The large wheel of a first belt stage in a powered ankle sits on a shaft whose own teeth drive a second belt. Distances run outward along the shaft from the product's mid-plane.

- First belt: 3 mm pitch, round 3MGT profile, 15 mm wide, between 7.3 and 23.55 mm. The wheel has 44 teeth and passes 8 N m, reversing.
- A guide ring, bore 37 mm and 1.5 mm thick, fits on the inboard side, from 5.8 to 7.3 mm.
- Shaft: 12 mm seat from 12 to 24.5 mm, with a 4 × 4 × 10 mm round-ended key centred at 18 mm, standing 1.5 mm proud.
- The second belt's 13 teeth, 19.55 mm over their tips, begin at 24.5 mm. That belt is 23.1 mm over its back and needs a guide on this side.
- A fixed bearing boss, 20 mm across, reaches out to 8 mm.

Twenty a year; dry surroundings.

The belt's band overlaps the fixed bearing boss, so the wheel has to be a cup. A recess 34 mm across and 6.2 mm deep lets the boss in and removes metal that carries nothing. It leaves 2.4 mm under the tooth grooves and 1.5 mm under the guide ring's seat.

Behind the recess a solid web runs out to the hub, so the bore has its full 12.5 mm on the shaft. The wheel is pressed on, but I let the key carry the torque: 8 N m at 6.75 mm radius is 1.2 kN, about 130 MPa on the key's flank. 7075-T6 takes that easily.

The hub's end is 24 mm across and stands against the second belt's teeth. That makes it the missing guide, with no extra ring.

It is turned, its keyway is broached, and the grooves are milled from both faces, clocked by the keyway.

The part in CadQuery (millimetres):

```python
"""Compound wheel."""

import math
import cadquery as cq

FIRST = dict(pitch=3, land=0.38, z0=7.3, z1=23.55, groove=(0.93, 1.2, 1.22, 0.25))
SECOND = dict(z0=24.5)
WHEEL_TEETH = 44
PRESS = 0.03
WHEEL_SEAT = 12
WHEEL_WEB = 12
WHEEL_STEP = 37
FLANGE_T = 1.5


def polar(radius, degrees, about=(0, 0)):
    return about[0] + radius * math.cos(math.radians(degrees)), about[1] + radius * math.sin(math.radians(degrees))


def runs(rings):
    """The straight runs from each ring to the next: start, end and heading."""
    found = []
    for (x0, y0, r0), (x1, y1, r1) in zip(rings, rings[1:] + rings[:1]):
        heading = math.degrees(math.atan2(y1 - y0, x1 - x0) - math.asin((r1 - r0) / math.hypot(x1 - x0, y1 - y0)))
        found.append((polar(r0, heading - 90, (x0, y0)), polar(r1, heading - 90, (x1, y1)), heading))
    return found


def wrap_angle(radius, arrives, leaves):
    return (leaves - arrives) % 360 if radius > 0 else -((arrives - leaves) % 360)


def outline(rings, z):
    """A line drawn taut round the rings, at height z; a radius of 0 is a corner."""
    straight = runs(rings)
    line = cq.Workplane("XY", origin=(0, 0, z)).moveTo(*straight[-1][1])
    for k, (x, y, r) in enumerate(rings):
        arrives, (start, end, leaves) = straight[k - 1][2], straight[k]
        if r:
            line = line.threePointArc(polar(r, arrives - 90 + wrap_angle(r, arrives, leaves) / 2, (x, y)), start)
        if k < len(rings) - 1:
            line = line.lineTo(*end)
    return line.close()


def pitch_radius(teeth, belt):
    return teeth * belt["pitch"] / math.tau


def over_teeth(teeth, belt):
    return round(2 * (pitch_radius(teeth, belt) - belt["land"]), 2)


def groove(teeth, belt):
    """The one that lies on the x axis."""
    tip, (radius, depth, half, edge) = over_teeth(teeth, belt) / 2, belt["groove"]
    x = math.sqrt((tip - 0.9 * edge) ** 2 - half ** 2)
    rings = [(tip - depth + radius, 0, radius), (x, -half, -edge), (x + 1.1 * edge, -half - edge / 5, 0), (tip + depth, 0, 0), (x + 1.1 * edge, half + edge / 5, 0), (x, half, -edge)]
    return outline(rings, belt["z0"]).extrude(belt["z1"] - belt["z0"])


def grooves(teeth, belt):
    first = groove(teeth, belt).val()
    return cq.Workplane("XY").polarArray(0, 0, 360, teeth).eachpoint(lambda loc: first.moved(loc))


WHEEL_D = over_teeth(WHEEL_TEETH, FIRST)
WHEEL_PROFILE = [(WHEEL_STEP - 0.4, FIRST["z0"] - FLANGE_T), (WHEEL_STEP + 2 * PRESS, FIRST["z0"] - FLANGE_T + 0.3), (WHEEL_STEP + 2 * PRESS, FIRST["z0"]), (WHEEL_D, FIRST["z0"]),
                 (WHEEL_D, FIRST["z1"]), (24, FIRST["z1"]), (24, SECOND["z0"])]
WHEEL_RECESS = 34

# corners as (diameter, z)
profile = [(WHEEL_SEAT, WHEEL_WEB), (WHEEL_RECESS, WHEEL_WEB), (WHEEL_RECESS, FIRST["z0"] - FLANGE_T), *WHEEL_PROFILE, (WHEEL_SEAT + 0.6, SECOND["z0"]), (WHEEL_SEAT, SECOND["z0"] - 0.3)]
wheel = cq.Workplane("XZ").polyline([(d / 2, z) for d, z in profile]).close().revolve(360, (0, 0), (0, 1))
wheel = wheel.cut(grooves(WHEEL_TEETH, FIRST))

# DIN 6885 keyway
keyway = cq.Workplane("XY", origin=(0, 0, WHEEL_WEB)).box(WHEEL_SEAT / 2 + 1.8, 4, SECOND["z0"] - WHEEL_WEB, centered=(False, True, False))
wheel = wheel.cut(keyway)

result = wheel
```
